A gantry robot's bridge drives itself along two box beams by pinions and racks. The rack needs a true seat on the beam's inner wall, which is rolled tube and neither flat nor straight enough.

Heights are from the beam's mid-height. The rack is 29 x 29 mm and 5,800 mm long in three butted lengths, and hangs teeth down with its pitch line at 89.5 mm. Its back is at 115.5 mm, and its M8 screws lie at 106.5 mm, 125 mm apart, reaching 10 mm out of the rack. The pinion's teeth rise to 92.5 mm and pass within 2 mm of the plane of the rack's mounting face. That face may stand up to 15 mm off the wall. The wall is free for 5,968 mm between the end plates, and up to 139 mm high. One beam's rack takes up to 5.2 kN lengthwise and 2 kN upward, and its helical teeth add 1.8 kN sideways, toward the wall or off it. Two per robot, 40 a year.

A continuous bar gives the rack one straight face to lie on. I saw it from bright S235 flat, 41.3 x 12.7 mm, and weld it to the beam over the full 5,968 mm. Welding bends it, so its face is ground afterwards, to 12.2 mm. That still holds all 10 mm of the screws' thread.

Its height is settled by the pinion, whose teeth would have hardly any room beside it. The lower edge therefore sits at 97.4 mm, 5 mm above the teeth. The rack bears on the strip from there to its back, over 18 mm, and the screw line falls in the middle of that.

There are 46 tapped M8 holes. At 35 N·m each screw clamps with about 22 kN and holds 2.6 kN by friction at 0.12. The lengthwise and upward loads make 5.6 kN together, and the pull off the wall costs 0.2 kN of friction, so three screws hold them, and each rack length has about fifteen.

The part in CadQuery (millimetres):

```python
"""Rack strip: x runs along the beam, y up from a line 118 mm above the beam's mid-height, and z out from the beam's wall."""

import math
import cadquery as cq

T13 = 12.7
T16 = 15.88
TUBE_DEEP = 304.8
SKIM = 0.5  # guide and rack seats are longer than the mill, so they are ground, once the weldment is stress-relieved and straightened within 0.3
SEAT = T13 - SKIM  # a welded strip, as ground


def row(count, pitch, middle=0):
    return [middle + (i - (count - 1) / 2) * pitch for i in range(count)]


def grid(xs, ys):
    return [(x, y) for x in xs for y in ys]


TOOTH = 10
RACK_SCREW = 17
RACK_PITCH = 125
X_RACK_L = 5800
X_TEETH = 40
X_PINION_R = X_TEETH * TOOTH / math.tau


def rack_holes(length):
    return row(length // RACK_PITCH, RACK_PITCH)


SPAN_Y = 5500
BASE_TOP = 70
COLUMN_L = 1875
CAP_L = 500
CAP_Z = BASE_TOP + COLUMN_L
BEAM_Z = CAP_Z + 2 * T16 + TUBE_DEEP / 2
BEAM_END = (SPAN_Y + CAP_L) / 2
BEAM_L = 2 * (BEAM_END - T16)
RACK_STRIP_W, RACK_STRIP_AT = 41.275, 118  # it lies wholly above the pinion's teeth
SHAFT_Z = 2155
X_RACK_Z = SHAFT_Z + X_PINION_R - BEAM_Z
RACK_STRIP_HOLES = grid(rack_holes(X_RACK_L), [X_RACK_Z + RACK_SCREW - RACK_STRIP_AT])
length = BEAM_L
width = RACK_STRIP_W
thickness = SEAT
holes = RACK_STRIP_HOLES
thread = 8

result = (
    cq.Workplane("XY")
    .box(length, width, thickness, centered=(True, True, False))
    .faces(">Z")
    .workplane(origin=(0, 0, 0))
    .pushPoints(holes)
    .hole(thread)
)
```
